- Covers most of the upright joint between a tall instrument bay and the exhaust hood beside it, above a 19 mm thick deck.
- Sideways, from the edge of the bay's bezel: the steel post behind ends at 16, and the hood's wall starts at 48.
- The deck starts at 19. Its notch for this part reaches sideways to 37.5 and 22 in front of the post's face. Another strip ends level with the deck's underside.
- The top board's underside is 558.9 above the deck's upper face.
- M4 × 10 screws come from inside the post through its 2 mm wall. They are 9 from the bezel's edge, 68 and 468 above the deck. No fixing may show.
- No load beyond a knock; ordinary laboratory air.
- One per machine, 20 a year.

The joint is wider than the post that can hold its cover, so the strip must hang over to one side. I make it from 35 × 20 extruded aluminium bar in 6063-T6, sawn, tapped and painted cream. Solid bar stays straight on two screws and leaves depth for blind threads.

The strip starts 0.5 mm from the bezel and reaches 19.5 mm past the post's edge. That leaves 2 mm to the deck's notch, at side and front, and 12.5 mm open beside the hood.

Only the left part has steel behind it. The two M4 holes therefore lie 8.5 mm from the left edge instead of in the middle. They are 14 mm deep from behind, so 6 mm of metal covers them in front.

The strip is 566.9 mm long. Its top meets the top board, and its foot sinks 8 mm below the deck's surface, where the deck hides almost half of it. Below it, 11 mm stays free above the next strip.

CAD program (CadQuery, mm):

```python
"""Upper centre strip.

x = 0 is the strip's middle, 18 to the right of the bezel's edge; y = 10 lies on the post's face; z = 0 is the foot, 8 below the deck's upper face.
Among the sizes, heights count from the floor, and sideways places from a line 23 to the right of the bezel's edge.
"""

import cadquery as cq

U = 44.45
TALL_UNITS, LOW_UNITS = 32, 19
CROSS_H = 40
BASE_Z = 28
BASE_H = 60
FRAME_Z = BASE_Z + BASE_H
SILL_Z = FRAME_Z + CROSS_H
TALL_HEAD, LOW_HEAD = SILL_Z + TALL_UNITS * U, SILL_Z + LOW_UNITS * U
TALL_TOP, LOW_TOP = TALL_HEAD + CROSS_H, LOW_HEAD + CROSS_H
BEZEL_D = 20
BEZEL_R = 1.5
UPPER_STRIP = (35, -5, LOW_TOP + 11, TALL_TOP)
STRIP_SCREW_X, STRIP_SCREWS = -14, (300, 900, 1100, 1500)


def trim_bar(width, z0, z1, screws, screw_x=0):
    bar = (
        cq.Workplane("XY")
        .box(width, BEZEL_D, z1 - z0, centered=(True, True, False))
        .edges("|Z")
        .fillet(BEZEL_R)
    )
    holes = (
        cq.Workplane("XZ", origin=(0, BEZEL_D / 2, 0))
        .pushPoints([(screw_x, z - z0) for z in screws if z0 < z < z1])
        .circle(4 / 2)
        .extrude(14)
    )
    return bar.cut(holes)


result = trim_bar(UPPER_STRIP[0], *UPPER_STRIP[2:], STRIP_SCREWS, STRIP_SCREW_X - UPPER_STRIP[1])
```
